Rear half of a wall-mounted 690 V isolator's box. Datum: box centre, wall at z = 0.
- Wall: M4 screws at x = ±52.5, y = 0, outside the sealed room.
- Cover: lands at z = 43 on the same two axes, with M8 x 1.25 plastic screws whose tips reach z = 27. Its skirt ends at z = 41, 125 x 100 outside, 122.2 x 97.2 inside.
- Foam under the cover, 3 thick and 3.1 wide just inside the skirt, and round both screws (11.9 to 18.1 diameter); ceiling at z = 45, squeeze one third.
- Skirt notch at +x: y = -4.5, 16.4 wide, 3.4 high.
- Switch: feet at (±36, 3), z = 13; 3.5 mm thread-forming screws, tips at z = 3. Below the feet hang two 7 mm bosses at (12, 29.5) and (-12, -28.5), to z = 6; four 8.4 mm cups at (±22.5, ±26.5), to z = 10.5; and the shaft's tail with its 9 mm clip at (0, 0), to z = 10.
- Two terminal blocks, 30 x 8, at (0, ±40.2), z = 14; screws of the same diameter, tips no lower than z = 3. The block at +y wears a shroud, 39 x 11.2, down to z = 14.2.
- Two M20 gland places per end, closed until needed.
- IP65, -25 to +40 °C, no reliance on earth; 50,000 a year.

The box must insulate and resist fire, so it is moulded in flame-retardant polycarbonate with 3 mm walls and 1 degree of draft.

The wall screws share their axes with the cover screws. I sink a channel about 14 mm wide into each end, with a 3.5 mm foot and an 8 x 4.6 mm slot. Above its roof stands a tower with the M8 thread, 16.5 mm long. A 6 mm driver blade passes through that thread to the wall screw, and the channel stays outside the seal. Each channel needs a slide, each thread an unscrewing core.

A tongue about 1.6 mm wide rises to z = 43 and presses the foam to 2 mm; the tower tops do the same round the screws. A 15 mm tab enters the skirt's notch, so the cover fits one way.

Each knockout is a 20.4 mm groove that leaves a web of about 0.7 mm at mid-height; as the wall leans and the groove's floor doesn't, it is 0.91 mm at the foot and 0.56 mm at the top. The 8 mm screw bosses are blind, with 2.2 mm left below the pilots, so no fixing pierces the sealed room.

CAD program (CadQuery, mm):

```python
"""Base."""

from math import radians, tan
import cadquery as cq

DRAFT = 0.5
BOX_DRAFT = 1
PLAY = 0.2
LENGTH, WIDTH, HEIGHT, CORNER, WALL = 125, 100, 72, 3.5, 3
SEAM, OVERHANG = 41, 0.3
SKIRT_T, TONGUE_H = 1.5, 2
TONGUE_Z = SEAM + TONGUE_H
KEY_Y, KEY_W, KEY_H = -4.5, 15, 3  # a tab in the skirt's notch: the cover fits one way only
KNOCKOUT_D, KNOCKOUT_Y, KNOCKOUT_Z = 20.4, 28, 21  # gland hole M20, EN 62444
KNOCKOUT_WEB = 0.7
DRAIN_D, DRAIN_Y, DRAIN_Z = 5.5, 41.5, 6.2
LINE_Y, LINE_W = 45.4, 0.5  # a fine seam down each side of the end faces
CHANNEL_W, CHANNEL_ROOF, CHANNEL_MOUTH, FOOT_T = 14, 26.5, 35.5, 3.5
CHANNEL_X = 47
CHANNEL_TAPER = 0.2
TOWER_W = 16
SCREW_X = 52.5
SCREW_D = 8
SCREWS = [(SCREW_X, 0), (-SCREW_X, 0)]
BLOCK_X = 60
DECK_Z = 13
BOSS_D = 8
FIX_PILOT = 3
EAR_X = 36
EAR_Y = 3
DECK_RIB_Y = 19
EARS = [(EAR_X, EAR_Y), (-EAR_X, EAR_Y)]
LINK_L = 30
LINK_W = 8
LINK_Z = 14
LINKS = [(0, -40.2), (0, 40.2)]
LINK_SCREW_X = 10
SADDLE_Y = 41.5


def drafted(z0, z1, size, at=((0, 0),), taper=DRAFT):
    """Extrudes a circle (d) or a rounded rectangle (l, w, r) from z0 to z1, narrowing on its way."""
    if isinstance(size, tuple):
        length, width, radius = size
        plan = cq.Sketch().rect(length, width).vertices().fillet(radius)
    else:
        plan = cq.Sketch().circle(size / 2)
    prism = cq.Workplane("XY", origin=(0, 0, z0)).placeSketch(plan).extrude(z1 - z0, taper=taper).val()
    return cq.Workplane("XY").pushPoints(list(at)).eachpoint(lambda loc: prism.moved(loc))


def mirrored(x, y):
    """A place and its images in both axes."""
    return sorted({(i * x, j * y) for i in (1, -1) for j in (1, -1)})


def rim(inset):
    """The box's outline, set in from the cover's skirt."""
    return LENGTH - 2 * inset, WIDTH - 2 * inset, max(CORNER - inset, 2)


def tower(z0, z1, width, inset, taper=DRAFT):
    """A U round a cover screw, which runs out to the end wall."""
    r, x = width / 2, LENGTH / 2 - inset
    return (
        cq.Workplane("XY", origin=(0, 0, z0))
        .moveTo(SCREW_X, -r)
        .lineTo(x, -r)
        .lineTo(x, r)
        .lineTo(SCREW_X, r)
        .threePointArc((SCREW_X - r, 0), (SCREW_X, -r))
        .close()
        .extrude(z1 - z0, taper=taper)
    )


def end_x(z):
    """The base's drafted end face at a height."""
    return LENGTH / 2 - OVERHANG - (SEAM - z) * tan(radians(BOX_DRAFT))


def channel_section():
    """The recess for a wall screw, whose roof slopes up at the mouth."""
    face = end_x(CHANNEL_MOUTH)
    return [
        (CHANNEL_X, FOOT_T + CHANNEL_TAPER),
        (face + 1, FOOT_T),
        (face + 1, CHANNEL_MOUTH + 3),
        (face - 3, CHANNEL_ROOF),
        (CHANNEL_X, CHANNEL_ROOF - CHANNEL_TAPER),
    ]


# groove with an upright outer and a sloping inner wall, and a centre mark
r, depth = KNOCKOUT_D / 2, WALL - KNOCKOUT_WEB
knockout = (
    cq.Workplane("XY")
    .polyline([(1, r), (-depth, r), (-depth, r - 0.25), (1, r - 1.5)])
    .close()
    .polyline([(1, 0), (1, 1.6), (-0.8, 0)])
    .close()
    .revolve(360, (0, 0, 0), (1, 0, 0))
)

# all that is sunk into one cable end
end = (
    cq.Workplane("XZ")
    .polyline(channel_section())
    .close()
    .extrude(CHANNEL_W, both=True)
    .intersect(
        cq.Workplane("YZ", origin=(LENGTH / 2 + 1, 0, 0))
        .rect(CHANNEL_W, 2 * HEIGHT)
        .extrude(-20, taper=BOX_DRAFT)
    )
)
for y in (KNOCKOUT_Y, -KNOCKOUT_Y):
    end = end.union(knockout.translate((end_x(KNOCKOUT_Z), y, KNOCKOUT_Z)))
end = end.union(
    cq.Workplane("YZ", origin=(end_x(DRAIN_Z) - WALL / 2, 0, 0))
    .pushPoints([(DRAIN_Y, DRAIN_Z), (-DRAIN_Y, DRAIN_Z)])
    .circle(DRAIN_D / 2)
    .extrude(WALL)  # blind, to be pierced for a drain
)
line = (
    cq.Workplane("XY")
    .box(LINE_W, LINE_W, SEAM - WALL)
    .rotate((0, 0, 0), (0, 0, 1), 45)
    .rotate((0, 0, 0), (0, 1, 0), BOX_DRAFT)
)
for y in (LINE_Y, -LINE_Y):
    end = end.union(line.translate((end_x(SEAM / 2), y, SEAM / 2)))

base = drafted(SEAM, 0, rim(OVERHANG), taper=BOX_DRAFT).faces("<Z").edges().fillet(1.2)
base = (
    base.union(drafted(FOOT_T, 0, (4, CHANNEL_W, 0.5), mirrored(end_x(FOOT_T) - 1.8, 0), BOX_DRAFT))  # toes of the feet
    .union(drafted(SEAM, TONGUE_Z, rim(SKIRT_T + PLAY), taper=BOX_DRAFT))
    .union(drafted(SEAM, SEAM + KEY_H, (1.5, KEY_W, 0.4), [(end_x(SEAM) - 0.85, KEY_Y)], 3))
    .cut(drafted(TONGUE_Z, WALL, rim(OVERHANG + WALL), taper=BOX_DRAFT).faces("<Z").edges().fillet(1))
)

# walls round the channels, screw towers, and seats for switch and blocks
back, front = CHANNEL_X - WALL, end_x(0) - 0.5
screw_tower = tower(CHANNEL_ROOF, TONGUE_Z, TOWER_W, 2)
base = (
    base.union(drafted(WALL, CHANNEL_ROOF + 2.5, (front - back, CHANNEL_W + 5, 2), mirrored((front + back) / 2, 0)))
    .union(screw_tower)
    .union(screw_tower.rotate((0, 0, 0), (0, 0, 1), 180))
    .cut(drafted(TONGUE_Z, CHANNEL_ROOF - 1, 2.6, mirrored(SCREW_X + 5.2, 4.8)))
)
for seat, places in ((DECK_Z, EARS), (LINK_Z, LINKS)):
    base = base.union(drafted(WALL, seat, BOSS_D, places)).cut(drafted(seat, 2.2, FIX_PILOT, places))
base = base.union(drafted(WALL, DECK_Z, (BLOCK_X - 4, 1.8, 0.5), mirrored(0, DECK_RIB_Y)))
for y, horn in ((-SADDLE_Y, 3), (SADDLE_Y, 0)):
    base = base.union(
        drafted(WALL, LINK_Z + horn, (1.8, LINK_W + 6, 0.3), [(LINK_SCREW_X, y), (-LINK_SCREW_X, y)])
    )
base = (
    base.cut(drafted(LINK_Z + 3, LINK_Z, (LINK_L, LINK_W + 2 * PLAY, 0.5), LINKS[:1]))
    .cut(end)
    .cut(end.rotate((0, 0, 0), (0, 0, 1), 180))
)

# the 6 mm blade of a PH2 driver reaches each wall screw through the M8 thread; slots for M4 to ISO 273
base = base.cut(drafted(TONGUE_Z, CHANNEL_ROOF - 1, SCREW_D, SCREWS, 0)).cut(
    drafted(0, FOOT_T + 1, (8, 4.6, 2.2), SCREWS)
)

result = base
```
